This ring stops draught between a centrifuge's round chamber and its lid. When the lock lets go, it also has to raise the lid a little, so that the hook comes free.

Measured from the chamber's axis and the top of the deck (z = 0), in mm:
- Deck hole: 256 in diameter.
- Chamber flange: 262 outside, 248 inside, 3 thick, its underside at z 1.5. Screws draw it down toward the deck.
- Lid plate: flat underside at z 14 when shut. Its side flanges hang 135.7 from the axis, down to z 4.5.
- Total push on the shut lid: at least 25 N, to lift it against weight and hinge friction; at most 95 N, so that one hand can shut it.
- The ring stays on the chamber when that is lifted out, without adhesive.
- Wiped with water and 70% ethanol, at 2 to 35 °C.
- 2,000 needed each year.

The push has to stay between 25 and 95 N round a ring some 240 mm across, so the seal bends instead of being crushed. A lip about 3 mm thick curls up and inward from the rim. Free, it stands at z 16, and the lid bends it down by 2 mm. In EPDM of 60 Shore A the estimate is 55 N, still to be tested.

The ring is pressed and cured in one piece, without a joint. EPDM stands water and ethanol.

A groove 3 mm high wraps the chamber's flange on its top, edge and underside. It is 0.3 mm smaller in radius than the flange, so the ring goes on with a slight stretch. The foot hooks 2.4 mm under the flange and keeps the ring there without glue. That foot is 1.8 mm thick in a 1.5 mm gap, so tightening the chamber also seals it to the deck.

The ring is moulded to radius 134.5. Stretched on the flange it reaches 134.8, and clears the lid's side flanges by 0.9 mm.

The part in OpenSCAD (millimetres):

```openscad
// Rim seal. Stretched over the bowl's flange, which clamps its foot to the deck. Its lip, 60 Shore A, talced and drawn free, presses on the lid plate with 55 N and lifts the unlocked lid. Heights are from the bench: the deck's top, z = 0 in the brief, is at 225 here.

$fn = 360;

WALL = 3;
Z_DECK = 225;
DECK_HOLE_R = 128;
Z_PLATE = 239;
BOWL_R = 124;
Z_FLANGE = 226.5;
FLANGE_R = 131;
SEAL_R = 134.5;
LIP_R = 121;
SQUEEZE = 2;

rim = Z_FLANGE + WALL;
top = Z_PLATE + SQUEEZE;
root = SEAL_R - 5.5;
foot = Z_DECK - 0.3;
groove = FLANGE_R - 0.3;

outer_r = 18;
inner_r = 15;
fillet_r = 1;

// Centre of the counterclockwise arc of radius r from p to q
function arc_centre(p, q, r) =
    let (d = q - p, l = norm(d))
    (p + q) / 2 + [-d[1], d[0]] / l * sqrt(r * r - l * l / 4);

function angle(c, p) = atan2(p[1] - c[1], p[0] - c[0]);

function arc(c, r, from, to, n = 32) =
    [for (i = [0:n]) let (a = from + (to - from) * i / n) c + r * [cos(a), sin(a)]];

module section() {
    outer_start = [SEAL_R, foot];
    outer_end = [LIP_R + 1, top];
    outer_c = arc_centre(outer_start, outer_end, outer_r);

    lip = [LIP_R + 0.5, top - 2.8];
    inner_c = arc_centre([root, rim + 2], lip, inner_r);

    // Fillet between the lip's inner arc and the top of the band that lies on the flange
    fillet_z = rim + 2 + fillet_r;
    fillet_c = [inner_c[0] + sqrt(pow(inner_r - fillet_r, 2) - pow(fillet_z - inner_c[1], 2)), fillet_z];
    fillet_a = angle(inner_c, fillet_c);

    polygon(concat(
        arc(outer_c, outer_r, angle(outer_c, outer_start), angle(outer_c, outer_end)),
        [[LIP_R, top - 0.6]],
        arc(inner_c, inner_r, angle(inner_c, lip), fillet_a),
        // the first point is the end of the inner arc
        [for (i = [1:24]) let (a = fillet_a + (-90 - fillet_a) * i / 24)
            fillet_c + fillet_r * [cos(a), sin(a)]],
        [
            [BOWL_R - 2, rim + 2],
            [BOWL_R - 2, Z_FLANGE],
            [BOWL_R - 0.1, Z_FLANGE],
            [BOWL_R - 0.1, rim],
            [groove, rim],
            [groove, Z_FLANGE],
            [DECK_HOLE_R + 0.3, Z_FLANGE],
            [DECK_HOLE_R + 0.3, foot]
        ]
    ));
}

module seal() {
    rotate_extrude() section();
}

seal();
```
